- Job: carries the lower edge of a removable cover panel on the chassis of a wafer saw. Two stand under each such panel. The panel is lifted on by hand, and fasteners higher up hold it against the frame.
- Datum: the panel's outer face and its lower edge.
- Chassis: welded steel tube, 60 mm square, its corners rounded to 8 mm. Its underside lies 10 mm above the datum edge, and its outer side 20 mm behind the face.
- Panel: its lower flange is 1.5 mm thick and reaches 17.5 mm back from the face. For each hook it has a slot 4 mm wide and 4.4 mm deep, centred 9 mm behind the face.
- Load: the heaviest panel weighs 14 kg. Set down crooked, it puts all its 140 N on one hook.
- Dry room, 20 to 25 °C.
- 2,100 a year, 14 for each machine.

The hook has to reach from under the tube to a slot near the panel's face, and take 140 N there. All of that lies in one plane, so I cut it flat from 3 mm S235, which welds straight to the chassis and needs no bending.

Its upper edge is 30 mm long. The rear 27 mm lie on the flat of the tube's underside, which gives room for the weld; the front 3 mm stand under the tube's rounded corner, with a gap of up to 0.6 mm. From there an arm 6 mm high runs forward, with its top level with the panel's lower edge, so the flange rests on it. A panel set down on the nose presses up to 18 mm in front of the arm's root: 140 × 18 / (3 × 6² / 6) = 140 MPa, well below the steel's 235 MPa.

The nose at the end is 4 mm deep and stands 3 mm up. It passes the 1.5 mm flange and shows 1.5 mm above it, so the panel can't slide off until it is lifted. In the slot it has 0.5 mm of play on each side and 0.2 mm front and back.

The part in FreeCAD (millimetres):

```python
"""Panel hook. y points up from the panel's lower edge, z outward from its outer face; x = 0 is the middle of the hook's thickness."""

import FreeCAD as App
import Part
from FreeCAD import Vector

SKIRT_Z = 60
SILL_Z = 70

HOOK_T, HOOK_IN = 3, 9

rise = SILL_Z - SKIRT_Z
points = [(rise, -55), (-6, -55), (-6, 2 - HOOK_IN), (3, 2 - HOOK_IN), (3, -2 - HOOK_IN), (0, -2 - HOOK_IN), (0, -25), (rise, -25)]
outline = Part.makePolygon([Vector(-HOOK_T / 2, y, z) for y, z in points + points[:1]])
hook = Part.Face(outline).extrude(Vector(HOOK_T, 0, 0))

result = hook
Part.show(result)
```
